Design the plate that closes the rear opening of a robot's base and carries its connectors.

- Datum: the centre of the opening, seen from inside, x to the right and y up. The opening is 176 x 156 mm, in a milled face with four M6 threads at (±100, ±86).
- Motor connector, from outside: cut-out 112 x 36 at (0, -26), with four M4 screws at ±65 and ±16 from there.
- Two data connectors with M20 threads and lock nuts, at (24, -62) and (62, -62).
- Circuit board, inside: four press-in standoffs of 4.2 mm at (±71, 7) and (±71, 65). A gasket of 162 x 78 mm seals round it, centred at (0, 36).
- Protective earth: an M8 stud near (-50, -63), with lugs on both sides.
- Damp laboratory air; cables are plugged by hand.
- 100 a year.

A flat plate does the whole job, so this is a laser-cut blank of 4 mm S235 with no bends. It measures 224 x 196 mm and laps the opening by 24 and 20 mm, enough for the M6 screws.

The thickness comes from the threads. The connector's M4 screws get nearly six turns in 4 mm, so they need no nuts inside. M8 gets only three, so the earth bolt is also held by a nut.

The cut-outs for the connectors are left by the laser. Threads and the four standoff holes are drilled in a jig, and the latter reamed to 4.2, because a press fit needs a truer hole than the laser leaves.

The plate is painted black against damp, but both faces stay bare round the earth stud. Paint there would break the earth path. The motor cut-out ends 5 mm below the gasket, so the seal lies on unbroken steel.

The part in build123d (millimetres):

```python
"""Connector panel. z = 0 is its outside; y is the height above the floor, so the centre of the opening lies at (0, 131)."""

import math
from typing import NamedTuple
from build123d import *

class Seat(NamedTuple):
    """A round milled recess or face, cut from the side `way`, from `top` down to `floor`."""
    name: str
    way: str
    floor: float
    top: float
    d: float
    at: tuple = (0, 0)
    island: float = 0  # a spigot that stays standing
    fit: bool = False  # the wall is finished to H7 (a spigot to h7), and has a lead-in at `top`


class Flat(NamedTuple):
    """A milled face or pocket with round corners."""
    name: str
    way: str
    floor: float
    top: float
    size: tuple
    at: tuple = (0, 0)
    r: float = 11
    turn: float = 0


class Holes(NamedTuple):
    """Holes that start at `top`: "drill", "tap", "ream", or "flat" for counterbores and spot faces."""
    name: str
    way: str
    top: float
    spots: list
    d: float
    depth: float
    kind: str = "drill"
    pitch: float = 0


def circle(d, angles, at=(0, 0)):
    """Spots on a circle."""
    return [(at[0] + d / 2 * math.cos(math.radians(a)), at[1] + d / 2 * math.sin(math.radians(a))) for a in angles]


def grid(u, v, at=(0, 0)):
    return [(at[0] + a * u, at[1] + b * v) for a, b in ((1, 1), (-1, 1), (-1, -1), (1, -1))]


def oblong(u0, u1, v0, v1, r=0):
    return [(u0, v0, r), (u1, v0, r), (u1, v1, r), (u0, v1, r)]


PITCH = {3: 0.5, 4: 0.7, 5: 0.8, 6: 1, 8: 1.25, 10: 1.5, 12: 1.75, 16: 2}
CLEAR = {3: 3.4, 4: 4.5, 5: 5.5, 6: 6.6, 8: 9, 10: 11, 12: 13.5, 16: 17.5}
POINT = 118  # of a twist drill
SEAT_LEAD = 0.8
PANEL = (224, 196)
PANEL_Z = 131
PANEL_THICK = 4
PANEL_SCREWS = grid(100, 86, (0, PANEL_Z))
POWER_INLET, POWER_CUTOUT, DATA_INLETS, DATA_THREAD = (0, 105), (112, 36), [(24, 69), (62, 69)], 20  # the motor connector is of size 24 B
INLET_SCREWS = grid(65, 16, POWER_INLET)
EARTH_AT = (-50, 68)
EARTH_BOLT = (8, 35)
BOARD = (150, 66)
BOARD_Z = 167
STANDOFF = (4.2, 12)
BOARD_HOLES = grid(BOARD[0] / 2 - 4, BOARD[1] / 2 - 4)
AXES = {"X": ((1, 0, 0), (0, 1, 0), (0, 0, 1)), "Y": ((0, 1, 0), (1, 0, 0), (0, 0, 1)), "Z": ((0, 0, 1), (1, 0, 0), (0, 1, 0))}
CUT = Mode.SUBTRACT


def sign(way):
    return -1 if way[0] == "-" else 1


def point(way, level, spot=(0, 0)):
    """The point at `level` along an axis. Spots are (y, z) on X, (x, z) on Y and (x, y) on Z."""
    n, u, v = map(Vector, AXES[way[-1]])
    return n * level + u * spot[0] + v * spot[1]


def cornered(points):
    """A closed outline as (start, middle of the arc or None, end). A corner's third number is its radius, or its chamfer if negative."""
    turns = []
    for k, (u, v, *size) in enumerate(points):
        here, size = Vector(u, v), size[0] if size else 0
        back, on = ((Vector(*points[i % len(points)][:2]) - here).normalized() for i in (k - 1, k + 1))
        half = math.radians(back.get_angle(on)) / 2
        run = size / math.tan(half) if size > 0 else -size
        middle = here + (back + on).normalized() * (size / math.sin(half) - size) if size > 0 else None
        turns.append((here + back * run, middle, here + on * run))
    return joined(turns)


def joined(turns):
    path = [step for turn, after in zip(turns, turns[1:] + turns[:1]) for step in (turn, (turn[2], None, after[0]))]
    return [step for step in path if (step[0] - step[2]).length > 1e-6]


def wire(path, to):
    return Wire([Edge.make_line(to(a), to(b)) if m is None else Edge.make_three_point_arc(to(a), to(m), to(b)) for a, m, b in path])


def sketch(path, way="Z", level=0.0):
    return Face(wire(path, lambda p: point(way, level, (p.X, p.Y))))


def spun(points, way="Z", at=(0, 0)):
    """The solid of a (radius, level) profile."""
    face = Face(wire(cornered(points), lambda p: point(way, p.Y, (at[0] - p.X * 0.6, at[1] - p.X * 0.8))))
    return Solid.revolve(face, 360, Axis(point(way, 0, at), AXES[way[-1]][0]))


def slab(path, way, start, end, mode=Mode.ADD):
    extrude(sketch(path, way, start), abs(end - start), point(way, math.copysign(1, end - start)), mode=mode, clean=False)


def pitch_of(holes):
    return holes.pitch or PITCH[holes.d]


def drilled(holes):
    """Diameter and full depth of the drill that goes first."""
    if holes.kind == "tap":
        return round(round((holes.d - pitch_of(holes)) * 20) / 20, 2), holes.depth + 2 * pitch_of(holes)
    return (holes.d - 0.3, holes.depth + 0.5) if holes.kind == "ream" else (holes.d, holes.depth)


def flat_outline(cut, by=0.0):
    """The outline of a Flat, moved inward."""
    w, h = (size / 2 - by for size in cut.size)
    return cornered([(*circle(2 * math.hypot(w, h), [math.degrees(math.atan2(v, u)) + cut.turn], cut.at)[0], max(cut.r - by, 0)) for u, v in grid(w, h)])


def cutter(cut):
    """What one machined feature takes away."""
    s = sign(cut.way)
    if isinstance(cut, Flat):
        return [Solid.extrude(sketch(flat_outline(cut), cut.way, cut.floor), point(cut.way, cut.top - cut.floor))]
    if isinstance(cut, Seat):
        r, inner, below = cut.d / 2, cut.island / 2, cut.top - s * SEAT_LEAD
        wall = [(r, below), (r + SEAT_LEAD, cut.top)] if cut.fit and not inner else [(r, cut.top)]
        spigot = [(inner - SEAT_LEAD, cut.top), (inner, below)] if cut.fit and inner else [(inner, cut.top)]
        return [spun([(inner, cut.floor), (r, cut.floor), *wall, *spigot], cut.way, cut.at)]
    d, deep = drilled(cut)
    tip = 0 if cut.kind == "flat" else d / 2 / math.tan(math.radians(POINT / 2))
    profile = [(0, 0), (cut.d / 2, 0), (cut.d / 2, cut.depth), *([(d / 2, cut.depth), (d / 2, deep)] if d < cut.d else []), (0, deep + tip)]
    return [spun([(r, cut.top - s * z) for r, z in profile], cut.way, spot) for spot in cut.spots]


def machine(cuts):
    for cut in cuts:
        add(cutter(cut), mode=CUT, clean=False)


def clear(name, way, top, spots, size, depth):
    return Holes(name, way, top, spots, CLEAR[size], depth + 0.5)


BOARD_SPOTS = [(u, v + BOARD_Z) for u, v in BOARD_HOLES]
PANEL_OUTLINE = oblong(-PANEL[0] / 2, PANEL[0] / 2, PANEL_Z - PANEL[1] / 2, PANEL_Z + PANEL[1] / 2, 10)
PANEL_CUTS = [
    clear("Screws", "+Z", PANEL_THICK, PANEL_SCREWS, 6, PANEL_THICK),
    Holes("Earth stud, masked bare on both faces", "+Z", PANEL_THICK, [EARTH_AT], EARTH_BOLT[0], PANEL_THICK + 3, "tap"),
    Flat("Motor connector", "+Z", -1, PANEL_THICK, POWER_CUTOUT, POWER_INLET, 3),
    Holes("Data connectors", "+Z", PANEL_THICK, DATA_INLETS, DATA_THREAD + 0.4, PANEL_THICK + 1),
    Holes("Motor connector screws", "+Z", PANEL_THICK, INLET_SCREWS, 4, PANEL_THICK + 2, "tap"),
    Holes("Standoffs", "+Z", PANEL_THICK, BOARD_SPOTS, STANDOFF[0], PANEL_THICK + 1, "ream"),
]
path = cornered(PANEL_OUTLINE)
way = "Z"
start = 0
end = PANEL_THICK
cuts = PANEL_CUTS

with BuildPart() as piece:
    slab(path, way, start, end)
    machine(cuts)

result = piece.part
```
